- Turns the wrist of a welding robot and is also its shaft on that side. Heights are from the wrist's seat.
- Wrist: 36 mm bore, 2.5 mm deep, with nine M4 threads and a 4 mm pin hole on a 28 mm circle.
- Pressed-on seal sleeve: 36.5 mm bore, from 2.6 to 10.5 mm.
- Cross-roller bearing: 40 mm bore, from 10.5 to 15.5 mm; its inner ring is 44.6 mm across.
- Bearing clamp plate: up to 17.5 mm, 47 mm bore, six M3 screws on a 59 mm circle with heads up to 19.2 mm. They are tightened with this gear already in place.
- Pinion: 20 teeth, module 1, about 47.4 mm away, from 18 to 29.5 mm. Ratio 3.75.
- 29 N m peak, reversing, in grease.
- 2,000 a year.

Gear and shaft are one piece, so no joint between them adds play. The ratio gives 75 teeth, module 1. At 29 N m the teeth see 29 / 0.0375 = 773 N. Over 8 mm of width, with a form factor of 0.43, that is 225 MPa at the root, which asks for case-hardened 16MnCr5.

The hub steps up from its end, so that the bearing and then the sleeve slide freely up to their seats: a 36 mm spigot, 36.56 mm for the pressed sleeve, 40 mm for the bearing, then a 43.5 mm shoulder that bears on the inner ring only. The three seats are ground.

The teeth start at 19.8 mm, just over the clamp plate's screw heads. Six 6.5 mm holes through the gear let a key reach those screws, and leave 3.5 mm of steel under the tooth roots.

The M4 screws pass through a 17 mm web. Their heads lie in a 37 mm recess, which just takes them on their 28 mm circle.

The part in CadQuery (millimetres):

```python
"""J5 final gear."""

import math
import cadquery as cq


def polar(r, angle):
    return r * math.cos(math.radians(angle)), r * math.sin(math.radians(angle))


def bolt_circle(d, count, start=0):
    return [polar(d / 2, start + 360 * k / count) for k in range(count)]


J5_POSE = -55
PRESS = 0.03
CLEAR = {4: 4.5}
SNUG = 0.006
SLIDE = 0.012
BACKLASH = 0.025
MODULE, COUNT, TEETH_Z0, TEETH_Z1 = 1, 75, 19.8, 27.8
PITCH_R = MODULE * COUNT / 2
TIP_R = PITCH_R + MODULE
J5_RING_BORE = 40
J5_RING_PCD = 59
J5_PIN, *J5_BOLTS = bolt_circle(28, 10)
J5_PILOT_D = 36
J5_HUB_D = 36.5
J5_WEB = 17
EDGE = 0.3


def gap_angle(r, thinning=BACKLASH):
    """Half the angle of a tooth gap at radius r: 20 degree involute, radial under the base circle."""
    pressure = math.radians(20)
    roll = math.acos(min(1, PITCH_R * math.cos(pressure) / r))
    return math.degrees((math.pi / 2 + thinning) / COUNT + math.tan(roll) - roll - math.tan(pressure) + pressure)


def tooth_gaps():
    """The ring round a wheel's teeth, with a gap on +x."""
    root = PITCH_R - 1.25 * MODULE
    foot = max(PITCH_R * math.cos(math.radians(20)), root + 0.35 * MODULE)
    flank = [(r, gap_angle(r)) for r in (foot, PITCH_R + 0.1 * MODULE, PITCH_R + 1.05 * MODULE)]
    floor = math.degrees(0.19 * MODULE / root)
    # one side of a gap, from the floor to the tip
    side = [(root, floor), (root + 0.2 * (foot - root), 0.38 * floor + 0.62 * flank[0][1]), *flank]
    pitch = 360 / COUNT
    tip, a = flank[-1]
    ring = (
        cq.Workplane("XY", origin=(0, 0, TEETH_Z0))
        .circle(PITCH_R + 3 * MODULE)
        .moveTo(*polar(tip, -a))
    )
    for k in range(COUNT):
        down = [polar(r, k * pitch - angle) for r, angle in reversed(side)]
        up = [polar(r, k * pitch + angle) for r, angle in side]
        ring = (
            ring.threePointArc(down[1], down[2])
            .threePointArc(down[3], down[4])
            .lineTo(*up[0])
            .threePointArc(up[1], up[2])
            .threePointArc(up[3], up[4])
            .lineTo(*polar(tip, (k + 1) * pitch - a))
        )
    return ring.close().extrude(TEETH_Z1 - TEETH_Z0)


pilot_r = (J5_PILOT_D - SLIDE) / 2
hub_r = J5_HUB_D / 2 + PRESS
seat_r = (J5_RING_BORE + SNUG) / 2
collar_r = 43.5 / 2
bore_r = 14 / 2
recess_r = 37 / 2

# Points (radius, z), with each outside corner chamfered
outer = [
    (pilot_r - EDGE, 0), (pilot_r, EDGE),
    (pilot_r, 3), (hub_r, 3 + hub_r - pilot_r),  # a very low step is all chamfer
    (hub_r, 10.6), (seat_r - EDGE, 10.6), (seat_r, 10.6 + EDGE),
    (seat_r, 15.5), (collar_r - EDGE, 15.5), (collar_r, 15.5 + EDGE),
    (collar_r, TEETH_Z0), (TIP_R - EDGE, TEETH_Z0), (TIP_R, TEETH_Z0 + EDGE),
    (TIP_R, TEETH_Z1 - EDGE), (TIP_R - EDGE, TEETH_Z1),
]
inner = [
    (bore_r + EDGE, 0), (bore_r, EDGE),
    (bore_r, J5_WEB - EDGE), (bore_r + EDGE, J5_WEB),
    (recess_r, J5_WEB), (recess_r, TEETH_Z1 - EDGE), (recess_r + EDGE, TEETH_Z1),
]

piece = (
    cq.Workplane("XZ")
    .polyline(outer + inner[::-1])
    .close()
    .revolve(360, (0, 0, 0), (0, 1, 0))
)

piece = (
    piece.copyWorkplane(cq.Workplane("XY", origin=(0, 0, TEETH_Z1)))
    # screw holes
    .pushPoints(J5_BOLTS)
    .hole(CLEAR[4])
    # pin hole
    .pushPoints([J5_PIN])
    .hole(4)
    # ways to the retainer's screws
    .pushPoints(bolt_circle(J5_RING_PCD, 6, 30 - J5_POSE))
    .hole(6.5)
)

result = piece.cut(tooth_gaps())
```
